On a cable trolley under a greenhouse rail, three trailing cables cross a support and hang down in a loop on each side. Design that support; 60 robots a year, with up to 15 trolleys each, so up to 900 supports.

- Cables: 5, 4 and 4 mm, 17 mm apart across the rail. They must not meet a cut edge, even when the loops hang straight down.
- A bar above, with a rubber pad 50 mm long, presses them on. Two M4 bolts join it to the support, 34 mm to each side of the middle.
- When the carriage returns, two rubber buffers push the support along the rail. They are 15 mm across, 32 mm to each side, with centres 14 mm below the cables' seat.
- Parked trolleys stand every 55 mm, with a cable between neighbours on each side.
- Loads: about 2 N of cable, 6 N from the buffers.
- Wet air.

Cables need a rounded path, and the buffers need something upright to push. A folded arch gives both.

Its top has a 10 mm flat for the clamping pad. Each shoulder then turns down 60° with a 13.2 mm outside radius. Below it a straight skirt runs 8.5 mm and ends in a lip turned inward. Where a hanging cable touches last, it therefore meets a bend of 2.7 mm radius, and the cut edge points away from it.

The arch is widest about 15 mm below the seat, close to the buffers' centres. There it measures 42 mm, so two 5 mm cables still fit within the 55 mm pitch. Its 85 mm length across the rail takes the bolts outside the cables and gives both buffers a landing.

The loads are small, so 1.2 mm DC01 is enough. The blank is cut by laser, the lips are folded, the shoulders rolled, and zinc plating covers the edges.

The model, in FreeCAD:

```python
"""Saddle. The arch over which the cables hang, with a lip turned in along each skirt. Its top lies at z = 0."""

import math
import FreeCAD as App
import Part
from FreeCAD import Vector

CLEAR = {2.2: 2.5, 3: 3.4, 4: 4.5, 6: 6.6, 8: 9}
SHEET, SHEET_R = 1.2, 1.5
SADDLE_L, SADDLE_TOP, SADDLE_R, SADDLE_ANGLE, SADDLE_SKIRT, SADDLE_LIP, SADDLE_BOLT_Y = 85, 10, 12, 60, 8.5, 7, 34


def polar(r, angle):
    return Vector(r * math.cos(math.radians(angle)), 0, r * math.sin(math.radians(angle)))


def rounded_face(points, radii):
    """A face with the given corners, each rounded to its radius; 0 leaves it sharp."""
    corners = []
    for k, (p, r) in enumerate(zip(points, radii)):
        a = (p - points[k - 1]).normalize()
        b = (points[(k + 1) % len(points)] - p).normalize()
        if r == 0:
            corners.append((p, None, p))
            continue
        half_turn = a.getAngle(b) / 2
        reach = r * math.tan(half_turn)
        middle = p + (b - a).normalize() * (r / math.cos(half_turn) - r)
        corners.append((p - a * reach, middle, p + b * reach))
    edges = []
    for k, (start, middle, end) in enumerate(corners):
        edges.append(Part.LineSegment(corners[k - 1][2], start).toShape())
        if middle is not None:
            edges.append(Part.Arc(start, middle, end).toShape())
    return Part.Face(Part.Wire(edges))


def bent_section(points, t, r):
    """The section in XZ of a sheet along its middle line, which turns right at each corner, with the inside radii r."""
    ways = [(b - a).normalize() for a, b in zip(points, points[1:])]
    normals = [Vector(-w.z, 0, w.x) for w in ways]
    shifts = [normals[0], *((a + b) * (1 / (1 + a.dot(b))) for a, b in zip(normals, normals[1:])), normals[-1]]
    left, right = ([p + s * (side * t / 2) for p, s in zip(points, shifts)] for side in (1, -1))
    outside = [0, *(radius + t for radius in r), 0]
    inside = [0, *r, 0]
    return rounded_face(left + right[::-1], outside + inside[::-1])


SADDLE_BOLTS = [(0, -SADDLE_BOLT_Y), (0, SADDLE_BOLT_Y)]

tangent = (SADDLE_R + SHEET / 2) * math.tan(math.radians(SADDLE_ANGLE / 2))
knee = Vector(SADDLE_TOP / 2 + tangent, 0, -SHEET / 2)
hem = knee + polar(tangent + SADDLE_SKIRT + SHEET_R + SHEET / 2, -SADDLE_ANGLE)
half = [knee, hem, hem + polar(SADDLE_LIP - SHEET / 2, -SADDLE_ANGLE - 90)]
section = bent_section([*(Vector(-p.x, 0, p.z) for p in half[::-1]), *half], SHEET, [SHEET_R, SADDLE_R, SADDLE_R, SHEET_R])
saddle = section.translated(Vector(0, -SADDLE_L / 2, 0)).extrude(Vector(0, SADDLE_L, 0))
for x, y in SADDLE_BOLTS:
    saddle = saddle.cut(Part.makeCylinder(CLEAR[4] / 2, 3 * SHEET, Vector(x, y, -2 * SHEET)))

result = saddle
Part.show(result)
```
